Universal joints at both ends of two driveshafts need a fork on the shaft side: four a truck, 240,000 a year. Datum: the joint's centre, z toward the shaft.

The joint's cross is a block 7 mm wide with a 3.5 mm pin, 12.4 mm long, which turns in this fork. The opposite fork's ears reach 2.7 mm past the centre at a radius of 6.25 mm, and the joint bends to 25°. That fork's base, 14.5 mm across, stands 6 mm from the centre.

The shaft is 4.98 mm across. It ends at z = 7.8 and has a 2 mm cross hole at z = 10.5 for a spring pin, 12 mm long. A ball bearing stands at z = 15.1; only its inner ring, 7 mm across, may be touched. At the gearbox a fixed lip with a 9.4 mm hole covers the bearing's rim; its outer face is at z = 13.8.

Torque: 1 N m when the clutch slips, reversing. Grit and water get everywhere here.

At 1 N m each ear takes 1000 / (2 x 4.9) = 102 N. Its root is 6 mm from the pin, and the ear is 2.7 mm thick and 6.7 mm wide there: 612 / 20.2 = 30 MPa. Glass-filled nylon, PA6-GF30, bears that and runs on a steel pin without oil, so the yoke is moulded.

The ears stand 7.1 mm apart, with 3.7 mm holes formed by side pins. Their base is at z = 6. At 25° the opposite ears reach 2.7 cos 25° + 6.25 sin 25° = 5.1 mm, so they stay clear. This fork's own ears end 3.2 mm past the centre and reach 3.2 cos 25° + 6.25 sin 25° = 5.5 mm, which clears the opposite base by 0.5 mm.

The hub is 12.2 mm across, which gives the spring pin about 3.5 mm of nylon on each side of the shaft. The pin's hole is drilled after moulding, 2 mm, for a tight hold. The 5.1 mm bore is blind and ends at z = 7.5, just past the shaft's end. A 6.9 mm nose touches only the bearing's inner ring. It is 1.5 mm long, so that the hub ends at z = 13.5, 0.3 mm clear of the gearbox's lip.

The part in CadQuery (millimetres):

```python
"""Yoke."""

import cadquery as cq

DRAFT = 0.7
BORE = 5
DOWEL = 2
YOKE_L = 15
YOKE_PIN = 10.5
YOKE_FLOOR = 7.5
CROSS = 7
CROSS_PIN = 3.5
EAR = 6.2

FORK_BASE = 6


def fork(base_end, pin=DOWEL, half=2.7):
    base = (
        cq.Workplane("XY", origin=(0, 0, FORK_BASE))
        .circle(14.5 / 2)
        .extrude(base_end - FORK_BASE, taper=DRAFT)
    )
    side = (
        cq.Workplane("YZ")
        .polyline([
            (half, -half),
            (half + 0.2, FORK_BASE + 1),
            (-half - 0.2, FORK_BASE + 1),
            (-half, -half),
        ])
        .close()
        .extrude(10, both=True)
        .edges("|X and <Z")
        .fillet(half - 0.1)
    )
    x = (EAR + CROSS / 2) / 2 + 0.05
    prongs = (
        cq.Workplane(cq.Plane((0, 0, FORK_BASE), (1, 0, 0), (0, 0, -1)))
        .pushPoints([(x, 0), (-x, 0)])
        .rect(EAR - CROSS / 2, 7.2)
        .extrude(FORK_BASE + 4, taper=0.55)
        .intersect(side)
    )
    pin_hole = cq.Workplane("YZ").circle((pin + 0.2) / 2).extrude(CROSS, both=True)
    return base.union(prongs).cut(pin_hole)


drilled = True

body = (
    cq.Workplane("XY", origin=(0, 0, 8))
    .circle(12.2 / 2)
    .extrude(YOKE_L - 1.5 - 8, taper=DRAFT)
)
boss = cq.Workplane("XY", origin=(0, 0, YOKE_L - 1.5)).circle(6.9 / 2).extrude(1.5)
bore = (
    cq.Workplane("XY", origin=(0, 0, YOKE_FLOOR))
    .circle((BORE + 0.1) / 2)
    .extrude(YOKE_L - YOKE_FLOOR)
)

yoke = fork(8, CROSS_PIN, 3.2).union(body).union(boss).cut(bore)
if drilled:
    yoke = yoke.cut(
        cq.Workplane("YZ", origin=(0, 0, YOKE_PIN)).circle(DOWEL / 2).extrude(7, both=True)
    )

result = yoke
```
